At the front of each track an idler wheel turns on a stub axle. The axle stands on a sliding steel plate that tensions the track. Quantity: 120 a year.

Datum is the slide's outer face. The slide is 13 mm thick with a 32.4 mm hole, and its back runs on the hull, so nothing may stand out there. The joint must be permanent. Two bearings, 25 × 52 × 15 mm, sit at 43 to 58 and 110 to 125 mm, with a loose sleeve between their inner rings. Those rings are 33.6 mm across.

A post with an M12 thread screws into the axle's free end and clamps the inner rings at 125 mm. Its thread is 19 mm long, and the first 3 mm are run-out. A lug on the slide begins 30 mm behind the axis.

Reversing at full torque pulls the idler back with 3.9 kN, centred at 84 mm. Expect mud and spray.

The axle is a cantilever, so it is thickest at the slide: 44 mm across, which stays 8 mm clear of the lug. There 3.9 kN × 84 mm = 328 N m makes 39 MPa. Where it steps down to the 25 mm bearing seat, 160 N m remain and make 104 MPa, the highest stress on the journal. S355 carries that and can be welded to the slide.

A 32 mm spigot, 11 mm long, centres it in the slide's hole. It ends 2 mm short of the back, which leaves room for a weld that can be faced flat.

A cone leads from 44 down to 31 mm, so the shoulder at 43 mm touches only the inner ring.

The journal ends at 124.5 mm, 0.5 mm inside the outer bearing's face, so the post clamps the rings and not the axle. The end is tapped M12, and a 12.5 mm counterbore 5 mm deep swallows the thread's run-out.

The model, in build123d:

```python
"""Idler axle. z = 0 is the hull's wall and z points outward; the slide's outer face, the brief's datum, lies at z = 18."""

import math
from build123d import *

BELOW = (Align.CENTER, Align.CENTER, Align.MAX)
PITCH = {3: 0.5, 4: 0.7, 5: 0.8, 6: 1, 8: 1.25, 10: 1.5, 12: 1.75, 16: 2}
CLEAR = {3: 3.4, 4: 4.5, 5: 5.5, 6: 6.6, 8: 9, 10: 11, 12: 12.5, 16: 16.5}
HULL_W = 420
TRACK_X = 312
MID = TRACK_X - HULL_W / 2  # from the wall to the middle of the track
IDLER_HUB = 82
POST_RELIEF = 5  # counterbore in the idler's axle, for the run-out of the disc post's thread
PAD_T = 5
SLIDE_T = 13


def outline(points, plane=Plane.XY):
    """A face through (x, y) corners; a third number rounds that corner or, if negative, chamfers it."""
    spots, corners = [Vector(*p[:2]) for p in points], []
    for k, (spot, point) in enumerate(zip(spots, points)):
        size = point[2] if len(point) > 2 else 0
        back, on = (spots[k - 1] - spot).normalized(), (spots[(k + 1) % len(spots)] - spot).normalized()
        angle = math.radians(back.get_angle(on)) / 2
        if size > 0:
            corners.append([spot + back * size / math.tan(angle), spot + (back + on).normalized() * size * (1 / math.sin(angle) - 1), spot + on * size / math.tan(angle)])
        else:
            corners.append([spot - back * size, spot - on * size] if size else [spot])
    edges = []
    for corner, following in zip(corners, corners[1:] + corners[:1]):
        if len(corner) > 1:
            edges.append((Edge.make_three_point_arc if len(corner) == 3 else Edge.make_line)(*corner))
        if (following[0] - corner[-1]).length > 1e-6:
            edges.append(Edge.make_line(corner[-1], following[0]))
    return plane * Face(Wire(edges))


def half(points):
    """Half section of a round piece, as (diameter, z) corners."""
    return outline([(p[0] / 2, *p[1:]) for p in points], Plane.XZ)


def sink(d, depth):
    Cylinder(d / 2, depth, align=BELOW, mode=Mode.SUBTRACT)


def tapped_hole(d, depth, pitch=None):
    """Section of a blind tapped hole below z = 0, with the tap drill's run-on and point."""
    pitch = pitch or PITCH[d]
    core, floor = d - pitch, depth + 2.5 * pitch
    return [(d, 0), (d, -depth), (core, -depth), (core, -floor), (0, -floor - 0.3 * core)]


def tap(d, depth, pitch=None):
    add(Solid.revolve(half([(0, 0), *tapped_hole(d, depth, pitch)]), 360, Axis.Z), mode=Mode.SUBTRACT)


face, seat, end = PAD_T + SLIDE_T, MID - IDLER_HUB / 2, MID + IDLER_HUB / 2 - 0.5
with BuildPart() as axle:
    revolve(half([(0, PAD_T + 2), (32, PAD_T + 2, -1), (32, face), (44, face), (44, seat - 8), (31, seat - 1), (31, seat), (25, seat), (25, end, -0.8), (0, end)]), Axis.Z)
    with Locations((0, 0, end)):
        tap(12, 22)
        sink(CLEAR[12], POST_RELIEF)

result = axle.part
```
